The part closes the top of a slurry pump's casing and limits what leaks up along the shaft. Heights are from the casing's top face, x and y from the shaft's axis, in mm. The casing is Ø250 and 58 deep; its cavity stays within radius 105, except for an outlet pocket 20 wide that runs along y from (94, 0) and ends round (94, −45). From there the slurry goes up into a pipe of 15 bore.

Six tubes, Ø10 and 69.5 long, pass through casing and cover on a 232 circle, the first on the x axis; the bolts in them tighten a steel plate onto the tubes. That plate lies on the cover and has a Ø50 bore. The shaft is Ø28. An impeller hub, 42 across its corners, ends level with height 0. Pressure reaches 1 bar, with sharp abrasive. 200 a year.

Abrasive at 1 bar calls for a material that yields instead of being cut, so I cast the cover in polyurethane of 90 Shore A, in a two-part mould with pins for the bolt holes.

It is a disc Ø250 and 12 thick. With the casing that makes 70 mm on 69.5 mm tubes, so the bolts squeeze the stack by 0.5 and then stop on steel. Pressure inside the seal lifts with 0.1 MPa × 36,600 mm² = 3.7 kN, about 610 N a bolt.

An O-ring groove 2 deep runs round the cavity at Ø216 and bulges outward round the outlet pocket, between two bolts. Arcs of 100 radius blend the bulge into the Ø216 and leave 1.4 mm of land beside that pocket. Arcs of 20 would cut into it: near y = −27 the groove's inner edge would lie at x = 103.45 and the pocket's side at 104, so for about 10 mm the ring would have no land inside it and lie open to the grit. A second one on top seals the Ø15 outlet against the plate.

In the middle a collar, Ø49.6, rises 10 through the plate's bore and centres the cover. Its Ø30 bore leaves 1 mm round the shaft over 19 mm of length, which throttles the leak. A Ø48 recess, 3 deep, clears the hub.

The part in CadQuery (millimetres):

```python
"""Casing cover."""

import math
import cadquery as cq


def sin(a):
    return math.sin(math.radians(a))


def cos(a):
    return math.cos(math.radians(a))


RING_SQUEEZE, RING_ROOM = 0.2, 1.35  # of an O-ring's cord; its groove's width in cords
SHAFT_D = 28
CASING_D = 250
CASING_BOLTS = 232
SPACER_D = 10
COVER_RING_D, PORT_RING = 216, (24, 2.5)  # O-rings of one cord in both faces of the cover: the large one's middle line; the small one's bore and cord
COVER_T = 12
THROTTLE_D = 50
OUTLET_X, OUTLET_Y, OUTLET_W = 94, -45, 20  # the outlet pocket ends here, under the pipe; its width
HUB_RECESS = (48, 3)  # in the cover: diameter and depth
HOSE_BORE = 19
PIPE_WALL = 2


def ring(diameter, count, start=45):
    """Holes on a circle."""
    return [(diameter / 2 * cos(start + k * 360 / count), diameter / 2 * sin(start + k * 360 / count)) for k in range(count)]


def turned(*profile):
    """A solid of revolution about z through the points (radius, z)."""
    return cq.Workplane("XZ").polyline(profile).close().revolve(360, (0, 0, 0), (0, 1, 0))


def sleeve(bore, outside, low, high):
    """A plain ring about z."""
    return turned((bore / 2, low), (outside / 2, low), (outside / 2, high), (bore / 2, high))


CASING_SCREWS = ring(CASING_BOLTS, 6, 0)
RING_DEPTH, RING_HALF = (1 - RING_SQUEEZE) * PORT_RING[1], RING_ROOM * PORT_RING[1] / 2  # of the cover's grooves


def cover_ring_line(grow):
    """Round the volute and its outlet, inside the bolts."""
    large, small, blend = COVER_RING_D / 2, OUTLET_W / 2 + 6, 100  # leaves 1.4 mm of land beside the outlet pocket; a blend of 20 would cut into it
    reach = math.hypot(OUTLET_X, OUTLET_Y)
    aim = math.degrees(math.atan2(OUTLET_Y, OUTLET_X))
    to_blend = large + blend  # from the axis to the centres of the blending arcs
    spread = math.degrees(math.acos((to_blend**2 + reach**2 - (small + blend) ** 2) / (2 * to_blend * reach)))

    def on_large(angle):
        return ((large + grow) * cos(angle), (large + grow) * sin(angle))

    def on_small(angle):
        part = (small + grow) / (small + blend)
        return (OUTLET_X + part * (to_blend * cos(angle) - OUTLET_X),
                OUTLET_Y + part * (to_blend * sin(angle) - OUTLET_Y))

    return (
        cq.Workplane("XY")
        .moveTo(*on_large(aim + spread))
        .threePointArc(on_large(aim + 180), on_large(aim - spread))
        .tangentArcPoint(on_small(aim - spread), relative=False)
        .tangentArcPoint(on_small(aim + spread), relative=False)
        .tangentArcPoint(on_large(aim + spread), relative=False)
        .close()
    )


bore, bush, port_ring = SHAFT_D / 2 + 1, THROTTLE_D / 2 - 0.2, sum(PORT_RING) / 2
recess, sunk = HUB_RECESS
cover = turned((bore, sunk), (recess / 2, sunk), (recess / 2 + 1, 0), (CASING_D / 2, 0), (CASING_D / 2, COVER_T),
               (bush, COVER_T), (bush, COVER_T + 8), (bush - 1, COVER_T + 10), (bore, COVER_T + 10))  # the throttle bush centres it in the plate

groove = cover_ring_line(RING_HALF).extrude(RING_DEPTH).cut(cover_ring_line(-RING_HALF).extrude(RING_DEPTH))
screw_holes = cq.Workplane("XY").pushPoints(CASING_SCREWS).circle(SPACER_D / 2 + 0.1).extrude(COVER_T)
port = cq.Workplane("XY").center(OUTLET_X, OUTLET_Y).circle(HOSE_BORE / 2 - PIPE_WALL).extrude(COVER_T)
port_groove = sleeve(
    2 * (port_ring - RING_HALF), 2 * (port_ring + RING_HALF), COVER_T - RING_DEPTH, COVER_T
).translate((OUTLET_X, OUTLET_Y, 0))

result = cover.cut(groove).cut(screw_holes).cut(port).cut(port_groove)
```
